A toothed pulley is needed for the larger belt drives of a robot arm, where it sits on motor shafts and on reducer input shafts. The shaft is Ø14 and 13 mm long from its shoulder, with a round-ended key 5 wide and 10.5 long that stands 2.05 proud; an M5 end screw with a separate disc closes the outer end, and the 10 mm wide HTD 5M belt runs with its middle 7.75 mm from the shoulder on 30 teeth. It sees 2.7 N m at peak and up to 6,000 rpm, indoors under a cover, and 4,000 are needed a year.

The belt has to slide on from the open end, so this pulley has only one flange, at the shoulder. It is 2 mm thick and Ø52. The teeth run from there to 13.5 mm, which gives the 10 mm belt 11.5 mm of width with its middle at 7.75. The shaft ends 0.5 mm short of the outer face, so the end disc clamps the pulley and not the shaft.

6061-T6 keeps the spinning mass low. The blank is turned to Ø46.61 over the teeth, the grooves are milled out through the open end, and the keyway is broached. At peak the key pushes 2.7 / 0.007 = 386 N on 2.05 × 5.5 mm of straight flank, or 34 MPa, which the alloy bears. From keyway floor to groove bottom there remain 11.8 mm.

CAD program (CadQuery, mm):

```python
"""Arm pulley."""

import math
import cadquery as cq

BREAK = 0.3
EDGE = 0.2

# The motor's shaft and the width of its key
SHAFT, KEY = 14, 5

# An HTD groove after ISO 13050: a round root, flanks that open by the flare, and a radius at each tip. cord: the pitch line's height.
PITCH = 5
CORD = 0.57
ROOT = 1.62
DEEP = 2.2
TIP = 0.48
FLARE = 8

# A toothed pulley. Its flange lies at z = 0, its teeth run from there to z = length.
TEETH = 30
FLANGE = 2
LENGTH = 13.5
OUTSIDE = round(PITCH * TEETH / math.pi - 2 * CORD, 2)
RIM = round(OUTSIDE + PITCH)

KEYWAY = 9.3  # DIN 6885: from the axis to the keyway's floor


def polar(radius, angle, centre=(0, 0)):
    return (centre[0] + radius * math.cos(math.radians(angle)), centre[1] + radius * math.sin(math.radians(angle)))


def rotated(point, angle):
    return polar(math.hypot(*point), math.degrees(math.atan2(point[1], point[0])) + angle)


def groove_flank():
    """The +y half of the groove on +x: its bottom, the ends of its straight flank, and the middle and the end of the tip radius."""
    r = OUTSIDE / 2
    root = (r - DEEP + ROOT, 0)
    beside = cq.Vector(*polar(ROOT + TIP, 90 + FLARE, root))
    way = cq.Vector(*polar(1, FLARE))
    along = beside.dot(way)
    tip = (beside + way * (math.sqrt(along ** 2 + (r - TIP) ** 2 - beside.Length ** 2) - along)).toTuple()[:2]
    crest = math.degrees(math.atan2(tip[1], tip[0]))
    return [(r - DEEP, 0), polar(ROOT, 90 + FLARE, root),
            *(polar(TIP, angle, tip) for angle in (FLARE - 90, (FLARE - 90 + crest) / 2, crest))]


def grooves():
    """The grooves, from the flange to the end face."""
    bottom, *half = groove_flank()
    other = [(x, -y) for x, y in half]
    pitch = 360 / TEETH
    gaps = cq.Workplane("XY", origin=(0, 0, FLANGE)).circle(RIM).moveTo(*other[3])
    for k in range(TEETH):
        def at(point):
            return rotated(point, k * pitch)

        gaps = (
            gaps.threePointArc(at(other[2]), at(other[1]))
            .lineTo(*at(other[0]))
            .threePointArc(at(bottom), at(half[0]))
            .lineTo(*at(half[1]))
            .threePointArc(at(half[2]), at(half[3]))
            .threePointArc(polar(OUTSIDE / 2, (k + 0.5) * pitch), rotated(other[3], (k + 1) * pitch))
        )
    return gaps.close().extrude(LENGTH)


# Half section (radius, height) with its corners chamfered
blank = (
    cq.Workplane("XZ")
    .polyline([
        (RIM / 2 - EDGE, 0),
        (RIM / 2, EDGE),
        (RIM / 2, FLANGE - EDGE),
        (RIM / 2 - EDGE, FLANGE),
        (OUTSIDE / 2, FLANGE),
        (OUTSIDE / 2, LENGTH - EDGE),
        (OUTSIDE / 2 - EDGE, LENGTH),
        (SHAFT / 2 + BREAK, LENGTH),
        (SHAFT / 2, LENGTH - BREAK),
        (SHAFT / 2, BREAK),
        (SHAFT / 2 + BREAK, 0),
    ])
    .close()
    .revolve(360, (0, 0, 0), (0, 1, 0))
)

keyway = cq.Workplane("XY").box(KEYWAY, KEY, LENGTH, centered=(False, True, False))

pulley = blank.cut(grooves()).cut(keyway)

result = pulley
```
